- The wide half of a closure behind the head, on a head magnifier; it lies against the hair.
- Datum: its rivet, a 6 mm shoulder at the temple.
- At the rivet it is pressed between two rounded ends of 10.5 mm radius, in a gap of 1.5 mm, and must swivel there.
- It carries a sewn pad, 28 mm wide, from 27 to 231 mm.
- A hook tape 20 x 130 mm, ending at 232 mm, is sewn on the other face.
- The opposite strap's loop tape ends 216 mm from its own rivet. The span between rivets, round the back of the head, is 313 to 393 mm.
- Drawn snug, it pulls with up to 20 N.
- One per product, 100,000 a year.

Limp enough to follow any head, and easy to sew and wipe: that points to plasticised vinyl sheet. I cut it flat on a steel-rule die, 1.5 mm thick to fill the gap at the rivet.

The body is 36 mm wide, which spreads the pull over the back of the head and leaves 4 mm beside the pad for a border. It runs 238 mm from the rivet, just past the tape. At the longest span, 393 mm, the tapes still overlap 232 + 216 - 393 = 55 mm.

Near the rivet it narrows to a half round of 10.5 mm radius, matching the ends that press on it. The 6.3 mm hole leaves 14.7 mm of width there, so a 20 N pull makes only 0.9 MPa. The free end is almost fully rounded, with no corner to catch the hair.

The model, in CadQuery:

```python
"""Inner strap."""

from math import cos, radians, sin
import cadquery as cq

EAR_X = 84
EAR_T = 3
EAR_R = 10.5
PIVOT_HOLE = 6.3
STRIP_T, LEAD, SIDE_ANGLE, FLAT, SHOULDER_R = 1.5, EAR_R, 40, 2, 6
STRAP_X, STRAP_R, TUCK_R = EAR_X - EAR_T - STRIP_T, 30, 17  # inner face of each strap at its rivet; drawn closed tighter than on any head, this strap's free end passes the other rivet and curls inward
INNER_W, INNER_L, INNER_NECK, INNER_TAPER, INNER_TIP = 36, 238, 13, 20, 17.5
TAPE_T = 1
LAYERS = STRIP_T + 2 * TAPE_T  # from the inner face of one strap to that of the other


def arcs(span, side, end):
    """Inside radius and angle of the three arcs that cross span. An end arc tighter than the side arc falls short of it."""
    a = radians(SIDE_ANGLE)
    wide = (span / 2 - side * (1 - cos(a)) - FLAT * sin(a)) / cos(a)
    return [(side, SIDE_ANGLE), (wide, 180 - 2 * SIDE_ANGLE), (end, SIDE_ANGLE)]


INNER_ARCS = arcs(2 * STRAP_X - LAYERS, STRAP_R, TUCK_R)


def strip(bends, thick, width, start, end):
    """A strip on edge from start to end, measured from the rivet along its middle. Its inner face leaves the origin along +y and curves toward -x."""
    bent = sum(radians(angle) * (radius + thick / 2) for radius, angle in bends)
    tail = end - LEAD - 2 * FLAT - bent

    def side(offset):
        """Points along the face at offset from the inner one: line ends, and the middle of each arc."""
        points = [(offset, start), (offset, LEAD)]
        a = 0
        for (radius, angle), flat in zip(bends, (FLAT, FLAT, tail)):
            r = radius + offset
            x, y = points[-1]
            cx, cy = x - r * cos(a), y - r * sin(a)
            turn = radians(angle)
            for b in (a + turn / 2, a + turn):
                points.append((cx + r * cos(b), cy + r * sin(b)))
            a += turn
            x, y = points[-1]
            points.append((x - flat * sin(a), y + flat * cos(a)))
        return points

    inner, outer = side(0), side(thick)
    outline = cq.Workplane("XY", origin=(0, 0, -width / 2)).moveTo(*inner[0])
    for points in (outer, inner[::-1]):
        outline = outline.lineTo(*points[0]).lineTo(*points[1])
        for i in (2, 5, 8):
            outline = outline.threePointArc(points[i], points[i + 1]).lineTo(*points[i + 2])
    return outline.close().extrude(width)


def rivet_end(depth):
    """What is cut from the strip's end, to depth along -x, to round it, pierce it and shape its shoulders."""
    plane = cq.Workplane("YZ").workplane(offset=2 * STRIP_T)
    last = INNER_TAPER + 4
    ear = (
        plane.moveTo(0, EAR_R)
        .lineTo(INNER_NECK, EAR_R)
        .lineTo(INNER_TAPER, INNER_W / 2)
        .lineTo(last, INNER_W / 2)
        .lineTo(last, -INNER_W / 2)
        .lineTo(INNER_TAPER, -INNER_W / 2)
        .lineTo(INNER_NECK, -EAR_R)
        .lineTo(0, -EAR_R)
        .threePointArc((-EAR_R, 0), (0, EAR_R))
        .close()
        .moveTo(0, 0)
        .circle(PIVOT_HOLE / 2)
        .extrude(-depth)
        .edges("|X")
        .filter(lambda edge: INNER_NECK - 1 < edge.Center().y < INNER_TAPER + 1)
        .fillet(SHOULDER_R)
    )
    return (
        plane.moveTo(-INNER_W, -INNER_W)
        .rect(last + INNER_W, 2 * INNER_W, centered=False)
        .extrude(-depth)
        .cut(ear)
    )


strap = (
    strip(INNER_ARCS, STRIP_T, INNER_W, -2 * EAR_R, INNER_L)
    .cut(rivet_end(STRAP_X))
    .faces("<Y")
    .edges("|X")
    .fillet(INNER_TIP)
)

result = strap
```
